At each end of a chain of four AA cells, one of these joins the outermost cell to a soldered lead carrying 0.15 A; one takes the cell's plus button, the other has a 5.5 mm coil spring soldered to it, and both are pressed with up to 5 N. It is held by a plastic wall 1.5 mm thick at the cell's end, whose edge is notched 6.4 mm wide down to 6.6 mm above the cell's axis, with a lid 7.5 mm above that axis, a ledge 5.1 mm below it at the plus end and a slot 1.2 mm wide behind the wall. The next contact's edge is 9.8 mm from the axis sideways, the air is that of a machine shop, and 4,000 are needed a year.

The part has to conduct, take solder and act as its own clip, so it is C260 brass, 0.38 mm thick, nickel-plated against corrosion. It is laser-cut flat and then bent, with inside radii of 0.4 mm, about one thickness.

The plate is 10 x 10 mm, wide enough for the spring or the button and 4.8 mm clear of the next contact. A 6 mm strap rises from it, passes over the wall's notch and comes down behind. Its top is 7.38 mm above the cell's axis, just under the lid.

The rear leg leans in by 6°, so the free gap at its knee is about 1.1 mm and the 1.5 mm wall springs it open. Below the knee the tip turns out 30° and leads the clip over the edge.

The model, in FreeCAD:

```python
"""End contact."""

import math

import FreeCAD as App
import Part
from FreeCAD import Vector

BAY_WALL = 1.5
CONTACT_T = 0.38
CONTACT_R = 0.4
CONTACT_H = 10
STRAP_W = 6
STRAP_TOP = 7
STRAP_GAP, STRAP_LEG, STRAP_LEAN, KNEE, STRAP_TIP = BAY_WALL + 0.2, 5.5, 6, 30, 1.8  # free: the leg leans in, its knee presses on the wall, its tip leads in
width = CONTACT_H

r, top = CONTACT_R + CONTACT_T / 2, STRAP_TOP + CONTACT_T / 2


def polar(angle):
    """Unit vector in the XZ plane."""
    a = math.radians(angle)
    return Vector(math.cos(a), 0, math.sin(a))


def arc_points(centre, radius, start, end):
    return [centre + polar(a) * radius for a in (start, (start + end) / 2, end)]


# Centres of the three bends
corner = Vector(r - CONTACT_T / 2, 0, top - r)
bend = Vector(STRAP_GAP - CONTACT_R, 0, top - r)
knee = bend + polar(-90 - STRAP_LEAN) * STRAP_LEG + polar(-STRAP_LEAN) * (2 * r)


def strap_side(d):
    """Edges and end points of one side of the strap, d outside its centre line."""
    foot = Vector(-CONTACT_T / 2 - d, 0, 0)
    a = arc_points(corner, r + d, 180, 90)
    b = arc_points(bend, r + d, 90, -STRAP_LEAN)
    c = arc_points(knee, r - d, 180 - STRAP_LEAN, 180 - STRAP_LEAN + KNEE)
    tip = c[2] + polar(-90 - STRAP_LEAN + KNEE) * STRAP_TIP
    edges = [
        Part.LineSegment(foot, a[0]).toShape(),
        Part.Arc(*a).toShape(),
        Part.LineSegment(a[2], b[0]).toShape(),
        Part.Arc(*b).toShape(),
        Part.LineSegment(b[2], c[0]).toShape(),
        Part.Arc(*c).toShape(),
        Part.LineSegment(c[2], tip).toShape(),
    ]
    return edges, foot, tip


outer, outer_foot, outer_tip = strap_side(CONTACT_T / 2)
inner, inner_foot, inner_tip = strap_side(-CONTACT_T / 2)
tip_end = Part.LineSegment(outer_tip, inner_tip).toShape()
foot_end = Part.LineSegment(inner_foot, outer_foot).toShape()
profile = Part.Face(Part.Wire(outer + [tip_end] + inner[::-1] + [foot_end]))
profile.translate(Vector(0, -STRAP_W / 2, 0))
strap = profile.extrude(Vector(0, STRAP_W, 0))

plate = Part.makeBox(CONTACT_T, width, CONTACT_H, Vector(-CONTACT_T, -width / 2, -CONTACT_H / 2))
plate = plate.makeFillet(1, [e for e in plate.Edges if e.BoundBox.XLength > CONTACT_T / 2])

result = plate.fuse(strap).removeSplitter()
Part.show(result)
```
